The frame of a small chest is braced at its sides but not across its width. Its back must do that, and close the chest behind the drawers.

Heights are from the floor. Two rear posts, each 18 mm wide, stand 354 mm apart inside and 390 mm outside. Between them, flush with their rear faces, run four rails 18 mm high with undersides at 55, 297, 432 and 567 mm. The chest's top board begins at 585 mm. The back's edges should not show from the side.

A wall bracket sits on the outside, on the centre line. Its 4 mm screw goes through the back into the top rail at 576 mm. A second screw, at 550 mm, goes into the wall, and the owner must drive it from inside the chest. Dragging the full chest sideways takes 160 N. 5,000 a year, in bedrooms with changing humidity.

Plywood suits a back that is fixed all round, because it hardly moves with humidity; a solid board this size would swell by several millimetres and strain its joints. The shear from dragging is tiny, 160 N / (374 x 6 mm) = 0.07 MPa, so a stock 6 mm sheet does.

It measures 374 x 530 mm. That covers all four rails, from the lowest underside up to the top board, and laps 10 mm onto each post. The edges stay 8 mm inside the posts' outer faces. That hides them from the front but not from the side: the back lies on the posts' rear faces, so the plywood's 6 mm edges would show behind them, however far they were set in. A pine strip 8 x 6 mm and 530 mm long therefore covers each edge, glued to it and to the post. With the two strips the back is 374 + 2 x 8 = 390 mm wide, flush with the posts' outer faces.

Two holes lie on the centre line, measured from the lower edge. One of 4.5 mm at 521 mm clears the bracket's screw. One of 14 mm at 495 mm lets the wall screw and a screwdriver through from inside. The plywood is otherwise a plain rectangle, sawn and drilled.

The part in OpenSCAD (millimetres):

```openscad
// Back panel. z counts from its lower edge, 55 mm above the floor.

$fn = 96;

WIDTH = 390;
POST_H = 585;
POST_W = 18;
RAIL_H = 18;
LEVELS = [55, 297, 432, 567];  // undersides of the rails
PANEL_T = 6;
PANEL_LAP = 10;
OPENING = WIDTH - 2 * POST_W;
PANEL_W = OPENING + 2 * PANEL_LAP;
PANEL_H = POST_H - LEVELS[0];
STRIP_W = POST_W - PANEL_LAP;  // pine strips cover the plywood's edges, out to the posts' outer faces
PAN_CLEAR = 4.5;
BRACKET_PITCH = 26;
DRIVER_HOLE = 14;
BRACKET_Z = LEVELS[3] + RAIL_H / 2;
PANEL_HOLES = [  // [z, diameter]
    [BRACKET_Z - LEVELS[0], PAN_CLEAR],
    [BRACKET_Z - BRACKET_PITCH - LEVELS[0], DRIVER_HOLE]
];
eps = 0.01;

module back_panel() {
    full_w = PANEL_W + 2 * STRIP_W;  // the strips, glued on and drawn as one with the plywood
    difference() {
        translate([-full_w / 2, 0, 0])
            cube([full_w, PANEL_T, PANEL_H]);
        for (hole = PANEL_HOLES)
            translate([0, -eps, hole[0]])
                rotate([-90, 0, 0])
                    cylinder(h = PANEL_T + 2 * eps, d = hole[1]);
    }
}

back_panel();
```
